The deck of a 600 kg roller robot rests on two of these, one along each side, 120 a year. Measure from the middle of the line of deck bolts, x along the robot and y outward. Below runs the top edge of an upright 8 mm steel frame wall, from x = -385 to 385 and y = 36 to 44. From above come M10 bolts on the line at x = 0, ±250 and ±370, and an 8 mm spring pin at x = 125 that locates the deck. Posts stand on the deck at x = ±377, y = 39.5; each presses down with up to 3.3 kN, or pulls up with 0.4 kN when a carrier lands on the far side. Body covers are lowered over the frame through an opening that ends at x = ±387.5 and y = 84.5, its corners cut off by 16 mm. Between the two strips a tray of electrics, 272 mm wide, is lowered into the frame; its edge passes at y = -12.

This is a flange for the frame wall, so I cut it from S235 plate by laser and weld it along that wall's top edge. It is 10 mm thick, which gives the M10 bolts a full diameter of thread without nuts that nobody could reach under a closed deck.

The strip is 770 mm long, like the wall's edge. At both ends it is 93 mm wide, from 11 mm inside the bolt line to 82 mm outside it, so that the posts press on steel with the wall almost straight below. Between them only the deck's bolts and pin need it, and it narrows to 67 mm. The two outer corners are chamfered by 16 mm, which leaves the covers at least 2.5 mm as they come down. The inner edge leaves the tray 1 mm, so it can't move further in.

The five bolt holes are tapped. The pin's hole is drilled to 8 mm, because a laser-cut edge is too rough to locate by. The strip is coated with the frame.

CAD program (build123d, mm):

```python
"""Top strip. Carries the deck. The origin lies on its line of bolts."""

from build123d import *

THICK_T = 10
STRIP_X = 385
STRIP_IN = 137
STRIP_OUT = 230
STRIP_CORNER = 16
STRIP_WAIST = (320, 204)
DECK_SCREW_Y, DECK_SCREWS, DOWEL_X, DOWEL_D = 148, (-250, 0, 250), 125, 8
WALL_X = 352
FOOT_BOLT_IN = 18


def pair(x, y):
    """A point and its twin half a turn round."""
    return [(-x, -y), (x, y)]


def holes(d, places):
    """Round holes in the sketch at hand. Those of 10 mm are tapped M10; the one of 8 mm is plain, for the pin."""
    with Locations(*places):
        Circle(d / 2, mode=Mode.SUBTRACT)


with BuildPart() as strip:
    with BuildSketch() as outline:
        with Locations((0, STRIP_IN - DECK_SCREW_Y)):
            Rectangle(2 * STRIP_X, STRIP_OUT - STRIP_IN, align=(Align.CENTER, Align.MIN))
        chamfer(outline.vertices().group_by(Axis.Y)[-1], STRIP_CORNER)
        with Locations((0, STRIP_OUT - DECK_SCREW_Y)):
            SlotOverall(2 * STRIP_WAIST[0], 2 * (STRIP_OUT - STRIP_WAIST[1]), mode=Mode.SUBTRACT)
        holes(10, [(x, 0) for x in DECK_SCREWS] + pair(WALL_X + FOOT_BOLT_IN, 0))
        holes(DOWEL_D, [(DOWEL_X, 0)])
    extrude(amount=THICK_T)

result = strip.part
```
